Each eyepiece of our binoculars needs a sharp round edge to the picture. The objective has a focal length of 90 mm, and the field is to be 6.5 degrees.

The edge belongs in the image plane, 4.0 mm below the rim of the lowest eyepiece lens. That lens is 13 mm across, with a flat rim 0.6 mm wide and a hollow face inside it. It sits in an ABS barrel with a bore of 13.04 mm, open toward the objective. The piece goes in last from that side. It also has to keep the lenses in place for good, against knocks in a pocket.

The user sees the edge magnified nearly thirty times, so burrs and shiny walls behind it will show. 200,000 a year.

The opening follows from the field: 2 × 90 × tan 3.25° = 10.2 mm. One ring can make the edge and lock the lenses, so I give it the full 4.0 mm from the lens rim to the image plane.

It is black ABS, like the barrel, so that one cement bonds both. It is 12.98 mm across, which slides in and leaves a thin film for the cement.

The opening's edge is a land 0.1 mm thick at the end toward the objective. Behind it the hole widens evenly to 11.7 mm at the lens. At that end the ring is 0.6 mm wide and bears on the lens's flat rim.

The land is this thin because the light spreads toward the lens, so the user sees the land's far rim. With a land of 0.5 mm, that rim would be 1000 × 0.5 / 9² = 6 dioptres out of focus through the 9 mm eyepiece. At 0.1 mm it is 1.2 dioptres, a blur of 0.1 × 22 / 90 = 0.02 mm round a picture 10.2 mm wide. Light from the far side of the 22 mm objective spreads to 10.2 + 2 × 4 × (11 + 5.1) / 90 = 11.6 mm at the lens. It would strike the wall of a hole that widens only to 11 mm, but clears this one. Stray light can still reach the wall, so the mould's core is spark-eroded there to make it matt.

The hole opens one way, so it moulds without a side core. The gate must be trimmed flush, or the ring won't enter the bore.

The part in FreeCAD (millimetres):

```python
"""Field stop, drawn with z = 0 in the image plane and the lens's rim at z = 4."""

from math import radians, tan
import FreeCAD as App
import Part
from FreeCAD import Vector

LENS_BORE = 13.04
FIELD_STOP = 10.2
LAND = 0.1  # the user sees its far rim, so it stays close to the image plane
LENS_END = 11.7  # the matt hole at the lens, clear of light from the whole objective
STOP_Z = 59.4
FIELD_LENS_Z = 63.4
DRAFT = 0.6


def lean(height, angle=DRAFT):
    return height * tan(radians(angle))


def turned(*profile):
    """A round body from its (radius, z) outline."""
    points = [Vector(radius, 0, z) for radius, z in profile]
    face = Part.Face(Part.makePolygon(points + points[:1]))
    return face.revolve(Vector(0, 0, 0), Vector(0, 0, 1), 360)


r, high = LENS_BORE / 2 - 0.03, FIELD_LENS_Z - STOP_Z

result = turned((FIELD_STOP / 2, 0), (r, 0), (r - lean(high), high), (LENS_END / 2, high), (FIELD_STOP / 2, LAND))
Part.show(result)
```
